- Closes a servo's gear chamber and mounts the servo in its bay, 41 x 20.5.
- Datum: servo's base z = 0, body centre. The cover starts at z 12.1.
- Rubber mounts: four, Ø4.4, on 49 x 10; mounting face z 15.6.
- Deck below: 38.84 x 17.14, R8.22, up to z 15.1; it locates the cover.
- Output, x 11.2: gear Ø16.1 up to z 21.1; stop lug 2 wide, reaching radius 6.6, z 21.1 to 22.9, to stop at ±97° from +x; bearing 6 x 10 x 2.5 from z 23.2; shaft Ø5.99; horn from z 26.5.
- Gears up to z 23: Ø14.1 at x 0.7; Ø6.7 at x -8.9, Ø16 below z 21.1. Each pin's end has a bush, Ø3.03 x 1.8, face z 23.1; up to 150 N.
- Screws from below: M2, on 36.2 x 15.7, tips at z 17.4.
- Label: 11.2 x 15.4 x 0.2, x -8.25.
- Stall torque 1.19 N m; dusty air; 3,000 yearly.

Bearing and bushes must line up with the deck below, so their seats and the locating cavity are milled in one set-up from underneath, in 6061-T6. The outside is cut second.

The cavity is 38.9 x 17.2 mm with R8.25 corners, which follow the output gear and let a large cutter clear it quickly. Walls are 1.4 mm at the sides and 0.8 mm at the ends. The ceiling is at z 21.5 and steps up to 23.2 only over the tall gears, the bearing and the lug's path. That path is a 2.6 mm curved groove whose ends stop the lug, so no separate stop is needed.

A raised pad to z 25.7 gives the bushes depth; over the end bush, under the label's recess, 0.6 mm remains. The shaft's hole is 6.2 mm, a gap of 0.1 mm against dust. The ears are 2.5 mm thick. The screws get 5.3 mm of thread, over two and a half diameters.

The part in FreeCAD (millimetres):

```python
"""Top cover."""

import math
import FreeCAD as App
import Part
from FreeCAD import Vector

LENGTH, WIDTH, CORNER = 40.5, 20, 1
UPPER_SEAM = 12.1
SHOULDER = 24.1
BEVEL, SMALL_BEVEL, SEAM_BEVEL, LEAD_IN = 0.3, 0.2, 0.15, 0.3
EAR_SPAN, EAR_Z, EAR_T, EAR_R = 54, 15.6, 2.5, 2
EAR_PITCH, EAR_HOLE, EAR_SLOT = (49, 10), 4.4, 2.2  # standard servo bay, holes for rubber mounts
PAD_TOP, PAD_WIDTH = 25.7, 17.8
PAD_BOW, PAD_START, PAD_END, PAD_NECK = -17.9, -16.8, 4, (6.2, 5.2)
PAD_FILLET = 1.6
BOSS_D, BOSS_TOP, STEP_D, STEP_TOP, SHAFT_HOLE = 15.7, 26, 11.4, 26.5, 6.2
LABEL_X, LABEL_SIZE, LABEL_R, LABEL_GAP, FILM = -8.25, (11.2, 15.4), 1.2, 0.15, 0.2
SCREW_PITCH = (36.2, 15.7)
SCREW_THREAD, SCREW_DRILLED = 6.2, 7.6  # depths in the top cover
OUTPUT_X = 11.2


class Teeth:
    """An involute gear's data."""

    def __init__(self, count, module, shift):
        self.count = count
        self.module = module
        self.shift = shift

    @property
    def pitch_d(self):
        return self.module * self.count

    @property
    def tip_d(self):
        return self.pitch_d + 2 * self.module * (1 + self.shift)


PINION_1, WHEEL_2 = Teeth(12, 0.3, 0.4), Teeth(52, 0.3, -0.4)
PINION_2, WHEEL_3 = Teeth(14, 0.4, 0.4), Teeth(34, 0.4, -0.4)
PINION_3, OUTPUT_WHEEL = Teeth(11, 0.5, 0.4), Teeth(31, 0.5, -0.4)
MIDDLE_X = OUTPUT_X - (PINION_3.pitch_d + OUTPUT_WHEEL.pitch_d) / 2
END_X = MIDDLE_X - (PINION_1.pitch_d + WHEEL_2.pitch_d) / 2
CHAMBER = (38.9, 17.2)
CHAMBER_R = 8.25
LOW_CEILING, CEILING = 21.5, 23.2
GEAR_ROOM = 0.25
BUSH_SEAT = 3
BUSH_LENGTH = 1.8
BUSH_PROUD = 0.1
UPPER_BEARING = (6, 10, 2.5)
BEARING_PRESS = 0.01
RING_RELIEF = 0.2
UPPER_MOUTH_D = 10.7
UPPER_RELIEF_D = 8.6
STOP_RADIUS = 5.6
STOP_WIDTH = 2
STOP_GROOVE = 2.6
STOP_ANGLE = 97
SCREWS = [(sx * SCREW_PITCH[0] / 2, sy * SCREW_PITCH[1] / 2) for sx in (-1, 1) for sy in (-1, 1)]


def edges_at(part, z):
    return [e for e in part.Edges if abs(e.BoundBox.ZMin - z) < 1e-3 and abs(e.BoundBox.ZMax - z) < 1e-3]


def cylinder(diameter, height, x, y, z):
    return Part.makeCylinder(diameter / 2, height, Vector(x, y, z))


def rounded_box(length, width, height, radius, x, z):
    """A box centred on (x, 0) with its upright edges rounded."""
    box = Part.makeBox(length, width, height, Vector(x - length / 2, -width / 2, z))
    return box.makeFillet(radius, [e for e in box.Edges if e.BoundBox.ZLength > height / 2])


def octagon(z, length, width, cut):
    """A rectangle with its corners cut at 45 degrees."""
    x, y = length / 2, width / 2
    corners = [(x, cut - y), (x, y - cut), (x - cut, y), (cut - x, y),
               (-x, y - cut), (-x, cut - y), (cut - x, -y), (x - cut, -y)]
    points = [Vector(px, py, z) for px, py in corners]
    return Part.Face(Part.makePolygon(points + points[:1]))


def lead_in(diameter, x, size=LEAD_IN):
    """Chamfers the mouth of a bore that runs up from the ceiling."""
    return Part.makeCone(diameter / 2 + size, diameter / 2, size, Vector(x, 0, CEILING))


def label_pad():
    """The label pad, which runs into the output boss."""
    half = PAD_WIDTH / 2
    height = PAD_TOP - SHOULDER
    bow = Part.Arc(Vector(PAD_START, half, SHOULDER), Vector(PAD_BOW, 0, SHOULDER), Vector(PAD_START, -half, SHOULDER))
    sides = Part.makePolygon([Vector(x, y, SHOULDER) for x, y in (
        (PAD_START, -half), (PAD_END, -half), (PAD_NECK[0], -PAD_NECK[1]), PAD_NECK, (PAD_END, half), (PAD_START, half))])
    pad = Part.Face(Part.Wire([bow.toShape()] + sides.Edges)).extrude(Vector(0, 0, height))
    pad = pad.fuse(cylinder(BOSS_D, height, OUTPUT_X, 0, SHOULDER)).removeSplitter()
    pad = pad.makeFillet(PAD_FILLET, [e for e in pad.Edges if e.BoundBox.ZLength > height / 2
                                      and PAD_END + 0.1 < e.CenterOfMass.x < PAD_NECK[0]])
    return pad.makeChamfer(BEVEL, [e for e in edges_at(pad, PAD_TOP) if e.CenterOfMass.x < PAD_END])


def mounting_ears():
    ears = rounded_box(EAR_SPAN, WIDTH, EAR_T, EAR_R, 0, EAR_Z)
    for sx in (-1, 1):
        for sy in (-1, 1):
            y = sy * EAR_PITCH[1] / 2
            ears = ears.cut(cylinder(EAR_HOLE, EAR_T, sx * EAR_PITCH[0] / 2, y, EAR_Z))
            ears = ears.cut(Part.makeBox(EAR_HOLE, EAR_SLOT, EAR_T,
                                         Vector(sx * EAR_SPAN / 2 - EAR_HOLE / 2, y - EAR_SLOT / 2, EAR_Z)))
    ears = ears.removeSplitter()
    return ears.makeChamfer(SEAM_BEVEL, edges_at(ears, EAR_Z + EAR_T))


def upper_chamber():
    """Room for the third wheel, the second pinion and the upper bearing, and the stop lug's groove."""
    height = CEILING - LOW_CEILING
    reach = STOP_ANGLE - math.degrees((STOP_GROOVE - STOP_WIDTH) / 2 / STOP_RADIUS)

    def polar(radius, angle):
        a = math.radians(angle)
        return Vector(OUTPUT_X + radius * math.cos(a), radius * math.sin(a), LOW_CEILING)

    inner, outer = STOP_RADIUS - STOP_GROOVE / 2, STOP_RADIUS + STOP_GROOVE / 2
    # The groove's round ends bulge past the ends of its centre line
    along = math.radians(reach)
    bulge = Vector(-math.sin(along), math.cos(along), 0) * (STOP_GROOVE / 2)
    end = polar(STOP_RADIUS, reach) + bulge
    start = Vector(end.x, -end.y, end.z)
    groove = Part.Wire([
        Part.Arc(polar(outer, -reach), polar(outer, 0), polar(outer, reach)).toShape(),
        Part.Arc(polar(outer, reach), end, polar(inner, reach)).toShape(),
        Part.Arc(polar(inner, reach), polar(inner, 0), polar(inner, -reach)).toShape(),
        Part.Arc(polar(inner, -reach), start, polar(outer, -reach)).toShape(),
    ])
    room = cylinder(WHEEL_3.tip_d + 2 * GEAR_ROOM, height, MIDDLE_X, 0, LOW_CEILING)
    room = room.fuse(cylinder(PINION_2.tip_d + 4 * GEAR_ROOM, height, END_X, 0, LOW_CEILING))
    room = room.fuse(cylinder(UPPER_MOUTH_D, height, OUTPUT_X, 0, LOW_CEILING))
    room = room.fuse(Part.Face(groove).extrude(Vector(0, 0, height)))
    return room.removeSplitter()


cover = octagon(UPPER_SEAM, LENGTH, WIDTH, CORNER).extrude(Vector(0, 0, SHOULDER - UPPER_SEAM))
cover = cover.makeChamfer(BEVEL, edges_at(cover, SHOULDER))
cover = cover.fuse(mounting_ears()).removeSplitter()
cover = cover.fuse(label_pad()).removeSplitter()
for diameter, foot, top in ((BOSS_D, SHOULDER, BOSS_TOP), (STEP_D, BOSS_TOP, STEP_TOP)):
    boss = cylinder(diameter, top - foot, OUTPUT_X, 0, foot)
    boss = boss.makeChamfer(SMALL_BEVEL, edges_at(boss, top))
    cover = cover.fuse(boss).removeSplitter()
cover = cover.cut(rounded_box(LABEL_SIZE[0] + 2 * LABEL_GAP, LABEL_SIZE[1] + 2 * LABEL_GAP, FILM,
                              LABEL_R + LABEL_GAP, LABEL_X, PAD_TOP - FILM))

# Gear chamber, bearing seat, bush seats and tapped holes
cover = cover.cut(rounded_box(*CHAMBER, LOW_CEILING - UPPER_SEAM, CHAMBER_R, 0, UPPER_SEAM))
mouth = [e for e in edges_at(cover, UPPER_SEAM)
         if abs(e.CenterOfMass.x) < CHAMBER[0] / 2 + 0.1 and abs(e.CenterOfMass.y) < CHAMBER[1] / 2 + 0.1]
cover = cover.makeChamfer(LEAD_IN, mouth)
cuts = [
    upper_chamber(),
    cylinder(UPPER_BEARING[1] - BEARING_PRESS, UPPER_BEARING[2], OUTPUT_X, 0, CEILING),
    cylinder(UPPER_RELIEF_D, UPPER_BEARING[2] + RING_RELIEF, OUTPUT_X, 0, CEILING),
    cylinder(SHAFT_HOLE, STEP_TOP - CEILING, OUTPUT_X, 0, CEILING),
    lead_in(UPPER_BEARING[1] - BEARING_PRESS, OUTPUT_X),
]
for x in (MIDDLE_X, END_X):
    cuts.append(cylinder(BUSH_SEAT, BUSH_LENGTH - BUSH_PROUD, x, 0, CEILING))
    cuts.append(lead_in(BUSH_SEAT, x, SEAM_BEVEL))
for x, y in SCREWS:
    cuts.append(cylinder(2, SCREW_THREAD, x, y, UPPER_SEAM))
    cuts.append(cylinder(1.6, SCREW_DRILLED, x, y, UPPER_SEAM))
for tool in cuts:
    cover = cover.cut(tool)

result = cover
Part.show(result)
```
